This is the magnetic core of a four-pole, three-phase motor for 50 Hz, giving 370 W. It carries the winding and guides the field round the rotor.

- Rotor: 66.4 mm across and 70 mm long, with a 0.3 mm air gap. Its 22 bars are already skewed.
- Winding: twelve coils of 140 turns, 0.5 mm wire, one coil side to a slot. The wires are dropped in from the bore. Each slot also takes a 0.2 mm liner and a 0.5 mm wedge, 4.4 mm wide.
- Frame: aluminium, 110 mm bore, with a step that stops the core at one end. An M4 set screw points inward at the top, 26.5 mm from that end.
- Torque: 2.5 Nm, to be held even when the frame is hot.
- Annual quantity: 4,000.

An alternating field would drive eddy currents through solid steel, so the core is a stack of 140 sheets, each 0.5 mm thick, in M400-50A. They are stamped and interlocked. All have the same outline, so one die makes them; the slots can stay straight because the rotor has the skew.

**Teeth and back.** The teeth are 4.2 mm wide along their length, so the field is equally dense all the way. A pole covers six of them. With a sine-shaped field the ring behind has to carry 6 x 4.2 x 0.64 / 2 = 8.1 mm worth of it, and it is 8.5 mm thick. Only under the set screw's notch is it 7.4 mm, so the field is a little denser there.

**Slots.** Twelve coils have 24 sides, so there are 24 slots. Each has about 75 mm². The copper takes 140 x 0.196 = 27 mm², which leaves room for enamel, liner and wedge. The opening to the bore is 2.2 mm wide, enough for the wires to drop through.

**Fit.** The outside is 110.1 mm, to be shrunk into the frame. A notch 6 mm wide takes the set screw, which holds the core when heat loosens the frame.

The part in build123d (millimetres):

```python
"""Stator core."""

from math import cos, pi, tan
from build123d import *

PRESS = 0.05
CORE_D = 110
CORE_BORE = 67
CORE_LONG = 70
SLOTS = 24
CORE_NOTCH = 53.9
SLOT_START, SLOT_END, SLOT_ROUND, TOOTH = 34.5, 46.5, 2.5, 4.2


def outline(points):
    """A face through the points; a third number rounds that corner."""
    with BuildSketch() as flat:
        with BuildLine():
            Polyline([p[:2] for p in points], close=True)
        make_face()
        for x, y, radius in (p for p in points if len(p) == 3):
            fillet(flat.vertices().sort_by_distance((x, y, 0))[0], radius)
    return flat.sketch


def slot_section(start=SLOT_START, inset=0):
    """A slot between parallel teeth"""
    end, corner = SLOT_END - inset, SLOT_ROUND - inset
    near, far = (x * tan(pi / SLOTS) - (TOOTH / 2 + inset) / cos(pi / SLOTS) for x in (start, end))
    return outline([(start, -near), (end, -far, corner), (end, far, corner), (start, near)])


with BuildPart() as core:
    with BuildSketch():
        Circle((CORE_D + 2 * PRESS) / 2)
        Circle(CORE_BORE / 2, mode=Mode.SUBTRACT)
        add(PolarLocations(0, SLOTS) * slot_section(), mode=Mode.SUBTRACT)
        with PolarLocations(CORE_BORE / 2, SLOTS):
            Rectangle(4, 2.2, mode=Mode.SUBTRACT)
        with Locations((0, CORE_NOTCH + 2)):
            Rectangle(6, 4, mode=Mode.SUBTRACT)
    extrude(amount=CORE_LONG)

result = core.part
```
